Nobody may put a crank on a breaker's racking screw unless the trip button is pushed in, and it must stay in while the crank is there. We need the guard that does both, moved by a fingertip and closing by itself.

It hangs on an 8 mm stud; a second 8 mm stud stands 34 mm to its right at the same height. The screw's axis is 91 mm straight below the first stud, and the crank's socket is 18 mm across. The button's axis is 14 mm left of that stud and 58 mm above. The button has a 20 mm cap and, behind it, a 28 mm flange that moves back 10 mm when pushed. From the flange's pushed-in face to the cover there are 10 mm of depth. One per breaker, 1,000 a year.

A flat plate that swings across the screw needs no spring if its weight is in the right place. I cut it by laser from 6 mm S235 and paint it. It reaches 44 mm to the right of its pivot but only 12 mm to the left, so even when shut its weight still pulls it toward shut.

It hangs 106 mm down and covers the screw's axis by 12 mm. A swing of 14° moves its edge 10 mm past the axis, enough for the socket's 9 mm radius. A curved slot round the second stud stops it at both ends.

Above the pivot a tail reaches 49.4 mm. The flange's near edge is 59.7 - 14 = 45.7 mm away, so with the button out the tail runs into it. With the button in, the tail swings over the flange, 0.3 mm clear of the cap, and keeps the button from coming back.

The part in build123d (millimetres):

```python
"""Racking shutter. Hangs before the racking screw. Its tail passes the trip button's flange only when that is pushed in, and then keeps it there.

The origin is the pivot's axis at the plate's rear face. Left and right are the operator's, who faces the plate: +x is left, +y toward the operator, +z up."""

import math
from build123d import *

BUTTON_X = 40
BUTTON_Z = 273
BUTTON_D = 20
BUTTON_FLANGE = 28
SCREW_X = 26
SHUTTER = (SCREW_X, 215)
SHUTTER_T = 6
SHUTTER_SWING = 14
SHUTTER_STOP = 34


def polar(centre, radius, angle):
    return centre[0] + radius * math.cos(math.radians(angle)), centre[1] + radius * math.sin(math.radians(angle))


def heading(a, b):
    return math.degrees(math.atan2(b[1] - a[1], b[0] - a[0]))


def knee(a, from_a, b, from_b, side):
    """Where two links from a and b meet: left of the line from a to b if side is 1."""
    span = math.dist(a, b)
    return polar(a, from_a, heading(a, b) + side * math.degrees(math.acos((from_a**2 + span**2 - from_b**2) / (2 * from_a * span))))


O = (0, 0)
CUT = Mode.SUBTRACT


def outline(*corners):
    """A face through corners (u, v) or (u, v, radius)."""
    points, runs, edges = [Vector(c[0], c[1]) for c in corners], [], []
    for k, (corner, at) in enumerate(zip(corners, points)):
        if len(corner) > 2 and corner[2]:
            back, on = (points[k - 1] - at).normalized(), (points[(k + 1) % len(points)] - at).normalized()
            half = math.radians(back.get_angle(on)) / 2
            reach, crown = corner[2] / math.tan(half), corner[2] / math.sin(half) - corner[2]
            runs.append((at + back * reach, at + (back + on).normalized() * crown, at + on * reach))
        else:
            runs.append((at,))
    if sum(a.cross(b).Z for a, b in zip(points, points[1:] + points[:1])) < 0:
        runs = [run[::-1] for run in runs[::-1]]
    for run, following in zip(runs, runs[1:] + runs[:1]):
        if len(run) == 3:
            edges.append(Edge.make_three_point_arc(*run))
        if (following[0] - run[-1]).length > 1e-6:
            edges.append(Edge.make_line(run[-1], following[0]))
    return Face(Wire(edges))


def disc(d, centre=O):
    return Face(Wire.make_circle(d / 2, Plane(origin=centre)))


def discs(d, centres):
    return [disc(d, centre) for centre in centres]


def band(inner, outer, start, end):
    """Part of a ring about the origin."""
    out, back = [polar(O, outer, a) for a in (start, (start + end) / 2, end)], [polar(O, inner, a) for a in (end, (start + end) / 2, start)]
    return Face(Wire([Edge.make_three_point_arc(*out), Edge.make_line(out[2], back[0]), Edge.make_three_point_arc(*back), Edge.make_line(back[2], out[0])]))


def along_y(y0, y1, *sketches, mode=Mode.ADD, draft=0):
    """Extrudes sketches in (x, z) from y0 to y1."""
    return extrude([Plane.XZ.offset(-y0) * s for s in sketches], y0 - y1, taper=draft, mode=mode)


button = BUTTON_X - SHUTTER[0], BUTTON_Z - SHUTTER[1]
reach = math.hypot(*button) - BUTTON_D / 2 - 0.3
corner = heading(O, knee(O, reach, button, BUTTON_FLANGE / 2 + 0.3, 1))
slot = 180.3, 180 + SHUTTER_SWING - 0.3
with BuildPart() as part:
    along_y(0, SHUTTER_T, outline((12, -106, 6), (12, 0, 10), polar(O, reach - 8, corner), polar(O, reach - 8, corner + 18), (-14, 11, 6), (-44, 11, 6), (-44, -106, 6)), band(reach - 10, reach, corner, corner + 18))
    along_y(0, SHUTTER_T, disc(8.2), disc(5, (2, -78)), band(SHUTTER_STOP - 4.2, SHUTTER_STOP + 4.2, *slot), *discs(8.4, [polar(O, SHUTTER_STOP, a) for a in slot]), mode=CUT)

result = part.part
```
